The patrol robot's electronics lie on a flat steel plate under a removable plastic deck. This part keeps rain out along the joint (IP55).

Measured from the plate's centre, the plate is an octagon, 511 mm wide and 717 long. Its corners lie at (±255.5, ±308) and (±91.6, ±358.5) and are rounded to 11.5 mm. The deck's rim is 3 mm thick and stands flush with the plate's edge all round. Four posts with hand screws hold the rim 3.5 mm above the plate. The deck is a formed part, so its rim may wander 2 mm inward.

Keep within 11 mm of the plate's edge, because fixings start there. The deck comes off for service, and the part must stay on the plate and seal again. We need 60 a year.

The joint is a constant 3.5 mm gap under a narrow rim that isn't quite true, and it is opened often. Soft closed-cell foam suits that: it follows the rim, soaks up no water and needs little force.

I take 5 mm foam, which the rim presses to 3.5, or by 30%. The rim covers about 2,280 × 3 = 6,840 mm². If the foam needs 0.05 MPa, that is some 340 N, or 85 N at each of the four hand screws.

The ring is 10 mm wide. The rim stands on its outer 3 mm, so it can wander inward by 2 and still land on foam, and the rest gives the adhesive a broad foot. The outer edge follows the plate.

It is laser-cut from sheet as one closed ring, so there is no butt joint to leak. That wastes the middle of the sheet, which is acceptable for 60 a year.

The part in build123d (millimetres):

```python
"""Deck gasket. Closed-cell foam, drawn unpressed. x and y start at the plate's centre, but z starts at the ground: the plate's top is z = 256.5."""

import math
from build123d import *

Z = Vector(0, 0, 1)
SKIN = 2
SHELL_X = 258
SHELL_Y = 310
NOSE_X = 92
NOSE_Y = 363
PLATE, MAIN_Z = 2.5, 254
MAIN_TOP = MAIN_Z + PLATE


def inset(points, by, closed=False):
    """The polyline moved to its left."""
    p = [Vector(q) for q in points]
    normals = [Z.cross(b - a).normalized() for a, b in zip(p, p[1:] + p[:closed])]
    pairs = zip([normals[-1 if closed else 0], *normals], [*normals, normals[-1]])
    return [tuple(q + (m + n) * by / (1 + m.dot(n)))[:2] for q, (m, n) in zip(p, pairs)]


def outline(points, r=0):
    with BuildSketch() as shape:
        Polygon(*points, align=None)
        if r:
            fillet(shape.vertices(), r)
    return shape.sketch


SHELL_PATH = [(NOSE_X, -NOSE_Y), (SHELL_X, -SHELL_Y), (SHELL_X, SHELL_Y), (NOSE_X, NOSE_Y)]
SHELL_PLAN = SHELL_PATH + [(-x, -y) for x, y in SHELL_PATH]


def deck_plan(by, z):
    plan = [(x, math.copysign(min(abs(y), NOSE_Y - 2), y)) for x, y in SHELL_PLAN]
    return Plane.XY.offset(z) * outline(inset(plan, by, True), max(14 - by, 2))


with BuildPart() as gasket:
    extrude(deck_plan(SKIN + 0.5, MAIN_TOP), 5)
    extrude(deck_plan(SKIN + 10.5, MAIN_TOP), 5, mode=Mode.SUBTRACT)

result = gasket.part
```
